The sheet-steel shell of a driverless vehicle is lowered over its chassis from above. This part closes the shell's top around the chassis and forms the floor of the gap through which two scanners look out. Datum: the skin's top edge, at the vehicle's middle.

- Skin: 2 mm steel, 580 × 1,020 mm outside, corner radius 90. The part joins it all round without a step.
- The chassis passes up through the middle: 456 × 868 mm, square corners.
- A screen recess, 260 wide and centred, must stay open to the front.
- Scanner heads, up to 46 mm across, reach 8 below the datum. They stand at two opposite corners: 242 to the right and 462 forward, and 242 to the left and 462 back.
- A rim hangs 32 above; at least 27 must stay free.
- Indoor use, wiped clean.
- 120 a year.

A flat sheet does this. I take 2 mm DC01, which welds well to a 2 mm skin and leaves 30 mm of the gap free. It is laser-cut in one piece and lies on the skin's top edge with the same outline, so the seam can be welded and ground flush before powder coating.

The opening is 459 × 871 mm. That leaves 1.5 mm round the chassis, enough to lower the shell, and a strip 60 mm wide along the sides. The strip is cut through at the front for the screen.

Each scanner head sinks into a square well of 48 mm, at least 1 mm clear of the head. I turn the wells by 45 degrees, in line with the corners. They fit between the chassis opening and the skin that way, though only about 4 mm of sheet remains at the narrowest places. The skin beneath supports the outer one.

The part in CadQuery (millimetres):

```python
"""Ledge. Origin: the sheet's top face at the vehicle's middle, 2 above the skin's top edge. The front is -y, and +x is the vehicle's left."""

import math

import cadquery as cq

LENGTH = 1020
WIDTH = 580
CORNER = 90
SKIN_T = 2
CORNER_X, CORNER_Y = WIDTH / 2 - CORNER, LENGTH / 2 - CORNER
RECESS_W = 260
LIDAR_OUT = 59
LIDAR_WELL = 48
WALL_OUT, WALL_END = 228, 434


def rounded_plate(width, length, r):
    return cq.Workplane("XY").rect(width, length).extrude(-SKIN_T).edges("|Z").fillet(r)


LIDAR_X = CORNER_X + LIDAR_OUT * math.cos(math.radians(45))
LIDAR_Y = CORNER_Y + LIDAR_OUT * math.sin(math.radians(45))
LIDARS = [(-LIDAR_X, -LIDAR_Y), (LIDAR_X, LIDAR_Y)]

opening = rounded_plate(2 * WALL_OUT + 3, 2 * WALL_END + 3, 2)
recess = cq.Workplane("XY").center(0, -LENGTH / 2).rect(RECESS_W, LENGTH).extrude(-SKIN_T)
# square wells, turned 45 degrees to face out of the corners
wells = (
    cq.Workplane("XY")
    .pushPoints(LIDARS)
    .polygon(4, LIDAR_WELL * math.sqrt(2))
    .extrude(-SKIN_T)
    .edges("|Z")
    .fillet(4)
)

ledge = rounded_plate(WIDTH, LENGTH, CORNER).cut(opening).cut(recess).cut(wells)

result = ledge
```
